Closes the rear of a robot joint over its drive board and steadies a cable tube. z = 0 is the shell's end face, rearward positive.

- Shell: 137 mm across, with a 133.9 mm spigot standing 2 mm up to z = 0. Four M2.5 threads on 129 mm from 0°; 3 mm dowel on 127 mm at 135°, to z = 3.5.
- Tube: 26 mm bore, ends at z = 14, in a 37 × 4 mm bearing at z = 10 to 14.
- Board top at z = 3.6, 116 mm across; inner parts to z = 11.6.
- Sockets plugged from outside (radius, angle, size): power 26, 207°, 15.6 × 8.2, top at z = 17.6 and to stand proud; bus 26.5, 175°, 9.9 × 4.5; signals 27, 149° and 135°, 5.5 × 3.2 each, turned -7° and 7° from the tangent; battery 31, 99°, 4.3 × 3.2, turned -55° from the tangent.
- Lamps: 33, 14° and 28.5, 77°.
- Indoors, under another cover.
- 300 yearly.

The tube's bearing must sit true to the shell, so pilot and bearing seat are turned in one chucking from 6061-T6. Milling then clears the room for the board and cuts the windows.

The floor is 2.5 mm thick and ends at z = 16.5, which leaves the power socket 1.1 mm proud. The outer wall is 3 mm. A 41 mm boss holds the bearing, with 0.04 mm of play for retaining compound, and a 33 mm hole behind it leaves the tube's bore open.

Four lugs of 4 mm radius take the screws, and a fifth fits over the dowel, so the windows always meet their sockets. The cover seats only on the shell's end face, by these lugs and a narrow step along the wall: its skirt stays 0.2 mm off the shell's shoulder, so the two faces cannot fight.

Each window leaves room round its socket. The two signal sockets share one, and the bus window runs into the power window. The windows are not sealed, which the sheltered place allows.

The part in CadQuery (millimetres):

```python
"""Rear cover. Here z = 0 is the shell's shoulder, 2 mm in front of its end face: take off 2 for the brief's z."""

from math import cos, hypot, radians, sin, tan
import cadquery as cq

EDGE = 0.5  # chamfers and lead-ins
BREAK = 0.3  # seams and hole mouths
ROOT = 0.4  # radius in turned corners
FINE_ROOT = 0.2  # radius at the bearing's shoulder, no more than the ring's own
BOND = 0.04
POINT = 140  # drill point angle
CLEAR = {1.6: 1.8, 2: 2.2, 2.5: 2.9, 3: 3.4, 4: 4.5, 5: 5.5, 6: 6.6}
BODY_D = 137
TUBE_SEAT_D = 37  # 6706
DOWEL_HOLE_D = 3.1
DOWEL_ROOM = 5
COVER_PILOT_D, COVER_PILOT_L = 134, 2
SMALL_SINK_D = 5
COVER_L, COVER_T, COVER_HOLE_D = 18.5, 2.5, 33
COVER_SEAM, SEAM_BREAK = 0.2, 0.2
COVER_SCREWS = 4
COVER_PCD = 129
COVER_SINK = 6
COVER_ROOM_D, LUG_R, LUG_BLEND, COVER_BOSS_D, COVER_BOSS_L = 131, 4, 5, 41, 4.5
COVER_PIN_PCD, COVER_PIN_ANGLE = 127, 135  # a dowel clocks the cover by a fifth lug
WINDOWS = [(26.2, 207, 0, 17, 11), (26.5, 178, 0, 14, 8.5), (27, 142, 0, 13, 6.5), (31, 99, -55, 7.5, 5.5)]
WINDOW_CORNER = 1.2
LAMP_HOLES, LAMP_HOLE_D = [(33, 14), (28.5, 77)], 2
COVER_DEPTH = COVER_L - COVER_T
COVER_BOSS_TOP = COVER_DEPTH - COVER_BOSS_L
COVER_WELL_D = COVER_PCD - 2 * LUG_R - 1


def polar(radius, angle):
    return radius * cos(radians(angle)), radius * sin(radians(angle))


def turned_cover():
    """The cover as turned, before its room is milled."""
    body, bore, seat = BODY_D / 2, COVER_HOLE_D / 2, (TUBE_SEAT_D + BOND) / 2
    well, pilot = COVER_WELL_D / 2, COVER_PILOT_D / 2
    return (
        cq.Workplane("XZ")
        .moveTo(body - SEAM_BREAK, COVER_SEAM)
        .lineTo(body, COVER_SEAM + SEAM_BREAK)
        .lineTo(body, COVER_L - EDGE)
        .lineTo(body - EDGE, COVER_L)
        .lineTo(bore + EDGE, COVER_L)
        .lineTo(bore, COVER_L - EDGE)
        .lineTo(bore, COVER_DEPTH)
        .lineTo(seat - FINE_ROOT, COVER_DEPTH)
        .tangentArcPoint((FINE_ROOT, -FINE_ROOT))
        .lineTo(seat, COVER_BOSS_TOP + EDGE)
        .lineTo(seat + EDGE, COVER_BOSS_TOP)
        .lineTo(well, COVER_BOSS_TOP)
        .lineTo(well, COVER_PILOT_L)
        .lineTo(pilot - ROOT, COVER_PILOT_L)
        .tangentArcPoint((ROOT, -ROOT))
        .lineTo(pilot, COVER_SEAM + BREAK)
        .lineTo(pilot + BREAK, COVER_SEAM)
        .close()
        .revolve(360, (0, 0), (0, 1))
    )


def dowel_room():
    """The room of a blind hole that slides over a dowel."""
    r = DOWEL_HOLE_D / 2
    tip = DOWEL_ROOM + r / tan(radians(POINT / 2))
    return (
        cq.Workplane("XZ")
        .polyline([(0, 0), (r + BREAK, 0), (r, BREAK), (r, DOWEL_ROOM), (0, tip)])
        .close()
        .revolve(360, (0, 0), (0, 1))
    )


def cover_room():
    """The cover's room around its boss, between the lugs for its screws and its dowel."""
    wall = COVER_ROOM_D / 2
    room = cq.Workplane("XY").circle(wall).circle(COVER_BOSS_D / 2).extrude(COVER_DEPTH)
    for count, start in ((COVER_SCREWS, 0), (1, COVER_PIN_ANGLE)):
        lugs = cq.Workplane("XY").polarArray(COVER_PCD / 2, start, 360, count).circle(LUG_R).extrude(COVER_DEPTH)
        room = room.cut(lugs)
    return (
        room.edges("|Z")
        .filter(lambda e: abs(hypot(e.Center().x, e.Center().y) - wall) < 0.01)
        .fillet(LUG_BLEND)
    )


LAMP_POINTS = [polar(*lamp) for lamp in LAMP_HOLES]

cover = turned_cover().cut(cover_room())

for radius, angle, twist, length, width in WINDOWS:
    window = (
        cq.Workplane("XY")
        .box(length, width, COVER_T, centered=(True, True, False))
        .edges("|Z")
        .fillet(WINDOW_CORNER)
        .rotate((0, 0, 0), (0, 0, 1), angle + 90 + twist)
        .translate((*polar(radius, angle), COVER_DEPTH))
    )
    cover = cover.cut(window)

cover = (
    cover.faces(">Z")
    .workplane(origin=(0, 0, COVER_L))
    .polarArray(COVER_PCD / 2, 0, 360, COVER_SCREWS)
    .cboreHole(CLEAR[2.5], SMALL_SINK_D, COVER_SINK)
    .pushPoints(LAMP_POINTS)
    .hole(LAMP_HOLE_D)
)
cover = cover.cut(dowel_room().translate((*polar(COVER_PIN_PCD / 2, COVER_PIN_ANGLE), COVER_PILOT_L)))

result = cover
```
